Rear half of an indoor robot's body cover. Datum: the floor under the robot's centre, x to its left, y backward.
- Below, at 232 mm height, it stands over a rounded-square band 482 mm wide, set in from the 500 mm skirt under it; above, at 830, a cover 360 mm wide. The front half meets it at y 0.
- Fixing: M4 inserts behind the skin at x ±184, y 184, height 250, and at x ±136, y 136, height 806.
- A filler cup, 120 mm wide, comes through from 545 to 656 mm height. It belongs to the tank, which can shift 1 mm sideways.
- A drain coupling, 22 mm across, comes through at height 339.
- Two push buttons for 19 mm holes, at height 796, x 0 and 47.
- A 57 mm fan blows warm air out under the robot, and a second fan blows mist out through two 13.5 mm nozzles. Fresh air for both must get in here, and filler spills mustn't.
- Dealers take it off often.
- 200 a year.

For a cover 600 mm tall, 200 a year won't pay for an injection tool. I form it in ABS and rout the openings. The mould has 2.3 times the area of the sheet that covers it, so a 3 mm wall takes a 7 mm sheet.

The sides bow outward and are widest at y 0, exactly where the halves part. The shell therefore leaves its mould straight backward, and comes off the robot the same way. It flares at the foot from the slim body to the skirt's 500 mm.

Four screws from outside hold it. A 128 x 119 mm window leaves 4 mm round the filler cup, more than the tank can shift, and a 32 mm hole leaves 5 mm round the coupling. So the shell lifts off while the tank stays.

Seven slots, 110 x 5 mm, let the air in. Their 38 cm² exceed the first fan's 26 and the nozzles' 3 together. The lowest begins at about 680 mm, above the filler window, so a spill runs down and away from them.

The coupling's hole lies straight below the cup, in skin that flares: its upper edge is at y 198, its lower one at 206. Left bare, it would let a spill run over the upper edge and drop in through the 5 mm gap. So an arched rib of 3 mm ABS, bonded on tight outside, leads the liquid round the hole, and reaches down to the hole's lowest point on both sides. It is 60 mm across inside, which leaves 19 mm round the coupling for fingers. Its outer edge stands at y 214, so what drips from it falls 8 mm behind the hole's lower edge. A rib only 8 mm high would end at 204 above the hole, and drip into it.

The part in CadQuery (millimetres):

```python
"""Rear shell. Its z = 0 is its foot, 232 mm above the floor; x and y are the robot's."""

import math
import cadquery as cq

BODY_Z = 232
BODY_TOP = 830
SHOULDER_TOP = 915
BASE_HALF = 250
BODY_HALF = 180
SHOULDER_HALF = 132
SIDE_ANGLE = 20  # each side's arc reaches this far from its middle
BASE_CORNER, BODY_CORNER, SHOULDER_CORNER = 80, 52, 40  # x and y of the corner arcs' centres
BODY_TAPER, FLARE_HEIGHT, FLARE_POWER, RIM_ROUND, SHOULDER_ROUND = 1.5, 280, 4.5, 14, 10
WALL = 3
SEAM = 0.6
POWER_Z = 796
POWER_HOLE = 19.2
RELEASE_ANGLE = 10  # the brake release button stands so far round the back from the power button
VENT_Z, VENT_W, VENT_H, VENT_PITCH, VENTS = 718, 110, 5, 12, 7  # rear air slots, above any spill from the filler
PLATE = 4
CLEAR = {3: 3.4, 4: 4.5, 5: 5.5, 6: 6.6, 8: 9}  # ISO 273 medium
DECK_TOP = BODY_Z + PLATE
LUG_SCREW = 12
TANK_SHELF_TOP = 318
TOP_SHELF_Z = 818
TRAY_T = 2
MAT_T, CUSHION_T = 2, 10
TRAY_Z = TANK_SHELF_TOP + MAT_T
TANK_Z = TRAY_Z + TRAY_T + CUSHION_T
OUTLET_Z = TANK_Z + 7
OUTLET_WINDOW = 32
DRAIN_RIB_R, DRAIN_RIB_Y = 30, 214  # inside radius, and y of the outer edge, which drips clear of the hole's lower edge
NECK_FLANGE = 4
NECK_Y = 152
NECK_Z = 575
NECK_TILT = 40
POCKET_W = 120
POCKET_R = 14
POCKET_GAP = 4
POCKET_RIM = 194
POCKET_TOP = 656


def bore(d, start, end, on):
    return cq.Workplane(on).workplane(offset=start).circle(d / 2).extrude(end - start)


def corner_radius(half, corner):
    return half - corner * (1 + math.tan(math.radians(SIDE_ANGLE / 2)))


def plan(half, corner=BASE_CORNER, z=0):
    """The rounded square: four flat arcs, and four corner arcs tangent to them."""
    r, a = corner_radius(half, corner), math.radians(SIDE_ANGLE)
    u, v, d = corner + r * math.cos(a), corner + r * math.sin(a), corner + r * math.sqrt(0.5)
    quarter = [
        cq.Edge.makeThreePointArc(cq.Vector(u, -v, z), cq.Vector(half, 0, z), cq.Vector(u, v, z)),
        cq.Edge.makeThreePointArc(cq.Vector(u, v, z), cq.Vector(d, d, z), cq.Vector(v, u, z)),
    ]
    turns = [cq.Location((0, 0, 0), (0, 0, 1), turn) for turn in range(0, 360, 90)]
    return cq.Wire.assembleEdges([edge.moved(turn) for turn in turns for edge in quarter])


def eased(run, round_off):
    return math.hypot(run, round_off) - round_off


def skin(z):
    """Half width and corner centre of body and shoulder at a height."""
    taper = math.tan(math.radians(BODY_TAPER))
    cone = BODY_HALF + (BODY_TOP - z) * taper
    if z > BODY_TOP:
        rise = SHOULDER_TOP - BODY_TOP
        share = eased(z - BODY_TOP, SHOULDER_ROUND) / eased(rise, SHOULDER_ROUND)
        return cone - share * (BODY_HALF - rise * taper - SHOULDER_HALF), BODY_CORNER + share * (SHOULDER_CORNER - BODY_CORNER)
    share = max(1 - eased(z - BODY_Z, RIM_ROUND) / FLARE_HEIGHT, 0) ** FLARE_POWER
    return cone + share * (BASE_HALF - BODY_HALF - (BODY_TOP - BODY_Z) * taper), BODY_CORNER + share * (BASE_CORNER - BODY_CORNER)


def skin_section(z, inset):
    half, corner = skin(z)
    return plan(half - inset * math.hypot(1, skin(z + 0.5)[0] - skin(z - 0.5)[0]), corner, z - BODY_Z)


def skin_body(inset, start, end, count=24, crowding=1.8):
    """The solid that lies inset under the skin between two heights; its sections crowd at the lower end."""
    sections = [skin_section(start + (end - start) * (k / count) ** crowding, inset) for k in range(count + 1)]
    return cq.Workplane(obj=cq.Solid.makeLoft(sections))


def on_body(z):
    """A plane on the body's rear, with its normal square to the skin and x across."""
    return cq.Plane(origin=(0, skin(z)[0], z - BODY_Z), xDir=(1, 0, 0), normal=(0, 1, math.tan(math.radians(BODY_TAPER))))


def on_corner(z, corner):
    """A plane with its normal square to the body's skin, as seen from a corner's centre with x along the diagonal."""
    low, here, high = [corner_radius(*skin(h)) + math.sqrt(2) * (skin(h)[1] - corner) for h in (z - 0.5, z, z + 0.5)]
    return cq.Plane(origin=(here, 0, z - BODY_Z), xDir=(0, 1, 0), normal=(1, 0, low - high))


def screw_holes(z, corner):
    """The holes for the lugs' screws, on both rear corners."""
    return (
        bore(CLEAR[4], -2 * WALL, WALL, on_corner(z, corner))
        .rotate((0, 0, 0), (0, 0, 1), 45)
        .translate((corner, corner, 0))
        .mirror("YZ", union=True)
    )


def body_shell():
    # The covers part at the sides, so that each half comes off by itself
    half_space = (
        cq.Workplane("XY")
        .box(3 * BASE_HALF, 2 * BASE_HALF, 2 * BODY_TOP, centered=(True, False, True))
        .translate((0, SEAM / 2, 0))
    )
    return (
        skin_body(0, BODY_Z, BODY_TOP - SEAM)
        .cut(skin_body(WALL, BODY_Z - 1, BODY_TOP))
        .intersect(half_space)
    )


def drain_rib():
    """Bonded on outside, it leads a spill round the drain's hole; its ends are level with the hole's lowest point."""
    arch = (
        cq.Workplane("XZ", origin=(0, 0, OUTLET_Z - BODY_Z))
        .circle(DRAIN_RIB_R + WALL)
        .circle(DRAIN_RIB_R)
        .extrude(-DRAIN_RIB_Y)
    )
    below = (
        cq.Workplane("XZ", origin=(0, 0, OUTLET_Z - BODY_Z - OUTLET_WINDOW / 2 - DRAIN_RIB_R))
        .rect(4 * DRAIN_RIB_R, 2 * DRAIN_RIB_R)
        .extrude(-BASE_HALF)
    )
    return arch.cut(below).cut(skin_body(WALL / 2, BODY_Z, BODY_TOP))  # drawn from the middle of the wall, so that the two join


def pocket_floor(y, inset):
    """The height at y of the plane that lies inset above the neck's flange."""
    tilt = math.radians(NECK_TILT)
    return NECK_Z + (NECK_Y - y) * math.tan(tilt) + (NECK_FLANGE + inset) / math.cos(tilt)


# drain, filler window, power button and air slots
sill = pocket_floor(POCKET_RIM, 0)
drain = cq.Workplane("XZ", origin=(0, 0, OUTLET_Z - BODY_Z)).circle(OUTLET_WINDOW / 2).extrude(-BASE_HALF)
filler_window = (
    cq.Workplane("XZ", origin=(0, 0, (sill + POCKET_TOP) / 2 - BODY_Z))
    .rect(POCKET_W + 2 * POCKET_GAP, POCKET_TOP - sill + 2 * POCKET_GAP)
    .extrude(-BASE_HALF)
    .edges("|Y")
    .fillet(POCKET_R + POCKET_GAP)
)
power_button = cq.Workplane("XZ", origin=(0, 0, POWER_Z - BODY_Z)).circle(POWER_HOLE / 2).extrude(-BASE_HALF)
air_slots = (
    cq.Workplane("XZ", origin=(0, 0, VENT_Z - BODY_Z))
    .rarray(1, VENT_PITCH, 1, VENTS)
    .slot2D(VENT_W, VENT_H)
    .extrude(-BASE_HALF)
)

back_centre = BODY_CORNER * (1 - 1 / math.tan(math.radians(SIDE_ANGLE)))  # of the body's rear arc
release_button = bore(POWER_HOLE, -2 * WALL, WALL, on_body(POWER_Z)).rotate(
    (0, back_centre, 0), (0, back_centre, 1), -RELEASE_ANGLE
)

result = (
    body_shell()
    .union(drain_rib())
    .cut(drain)
    .cut(filler_window)
    .cut(power_button)
    .cut(air_slots)
    .cut(release_button)
    .cut(screw_holes(DECK_TOP + LUG_SCREW + 2, BASE_CORNER))
    .cut(screw_holes(TOP_SHELF_Z - LUG_SCREW, BODY_CORNER))
)
```
